- Closes the front of a laboratory robot's beam between two long slots, and keeps hands and splashes off the belt behind.
- Datum: middle of the width, centre line of the lower slot.
- Side frames stand at x = ±307 mm.
- Carriage ribs, 9 mm high, travel through the slots at z = 0 and 84 mm.
- The covers below and above end at z = 5.7 and 78.3 mm. The fronts of all three are flush.
- Four M3 posts stand at x = ±302 mm, z = 12 and 70 mm. Their seats in the beam can be sunk to suit.
- A carriage plate travels 5.5 mm behind the flush front, a column 4 mm ahead of it.
- A wiping hand, taken as 5 N, must not press the cover onto the carriage.
- Wiped with 70% ethanol.
- 150 a year.

The carriage passes behind this cover, so it can be held only at its ends, 604 mm apart. A flange folded back along an edge would stand in the carriage's way. The cover is therefore a flat strip, and its stiffness comes from thickness alone.

At 3 mm, a 5 N push in the middle bends it 5 x 604³ / (48 x 69,000 x 72 x 3³ / 12) = 2.1 mm, and 2.5 mm is free behind it. A 2 mm strip would bend 6.9 mm and touch.

The strip is 613.6 x 72 mm. That leaves 0.2 mm at each side frame and 1.5 mm to the ribs in both slots. Four 3.4 mm holes meet the posts.

It has no bends, so 6061-T6 does, although that alloy folds badly. Laser cutting needs no tooling for 150 a year, and white powder coat stands the wiping.

CAD program (CadQuery, mm):

```python
"""Middle cover.

Heights count from the bench: the lower slot's centre line, the brief's datum, is at z = 338.
The flush front is at y = 110, and +Y points into the beam."""

import cadquery as cq

BOTH = (-1, 1)
CLEARANCE = {3: 3.4, 4: 4.5, 5: 5.5, 6: 6.6}
HALF_W = 307
COVER_Y = 110
MIDDLE_T = 3
SLOT_Z = (338, 422)
SLOT_H = 12

cover = (
    cq.Workplane("XZ", origin=(0, COVER_Y, 0))
    .moveTo(0, sum(SLOT_Z) / 2)
    .rect(2 * (HALF_W - 0.2), SLOT_Z[1] - SLOT_Z[0] - SLOT_H)
    .pushPoints([(s * (HALF_W - 5), z) for s in BOTH for z in (350, 408)])
    .circle(CLEARANCE[3] / 2)
    .extrude(-MIDDLE_T)
)

result = cover
```
